Under a locomotive, a 10 mm steel shelf lies on a 100 mm square steel tube with 12 mm outside corners, and overhangs the tube's front face by 85 mm to carry an instrument box; two props, 24 a year, must support the overhang from that face. Take the line where the front face's plane meets the shelf's underside as datum: each prop is centred 126 mm to one side of the box's middle, under a strip of shelf that runs from 90 to 140 mm, and an M10 bolt ends 4 mm below the shelf, 71 mm forward and 116 mm from the middle. The bolt brings 400 N down in the worst shock and about ±110 N ten million times, amid water and flying stones.

A short plate on edge turns the bolt's load into bending across its depth. It is laser-cut from 15 mm S355, the same weldable steel as its neighbours, and welded to tube and shelf.

It is 50 mm deep, of which 38 mm meet the tube's flat: 400 N × 71 mm / (15 × 38² / 6) = 7.9 MPa, so the welds, which are the weak place in fatigue, see very little.

It reaches 56 mm forward, not the full 85. The M10's end overlaps the plate's thickness sideways, and stopping there leaves 10 mm to its shank. The inner top corner is cut off by 6 mm, to clear the shelf's weld in the flare of the tube's rounded corner. The free lower corner has a 6 mm radius. The edges are tumbled before welding so that paint holds on them.

The model, in build123d:

```python
"""Box bearer, laid on its side: X runs forward from the tube's face, Y up from the shelf's underside, and Z through the thickness."""

from build123d import *

PLATE = 15
BEAM_R = 12
BEARER_L = 56
BEARER_H = 50


def outline(points):
    """A face through corners (x, y, radius)."""
    with BuildSketch() as sketch:
        Polygon(*[p[:2] for p in points], align=None)
        for x, y, radius in points:
            if radius:
                fillet(sketch.vertices().sort_by_distance((x, y, 0))[0], radius)
    return sketch.sketch


cope = BEAM_R  # half of it is cut off the corner, to clear the shelf's weld
with BuildPart() as bearer:
    with BuildSketch():
        add(outline([(0, -BEARER_H, 0), (BEARER_L, -BEARER_H, 6), (BEARER_L, 0, 0), (cope / 2, 0, 0), (0, -cope / 2, 0)]))
    extrude(amount=PLATE)

result = bearer.part
```
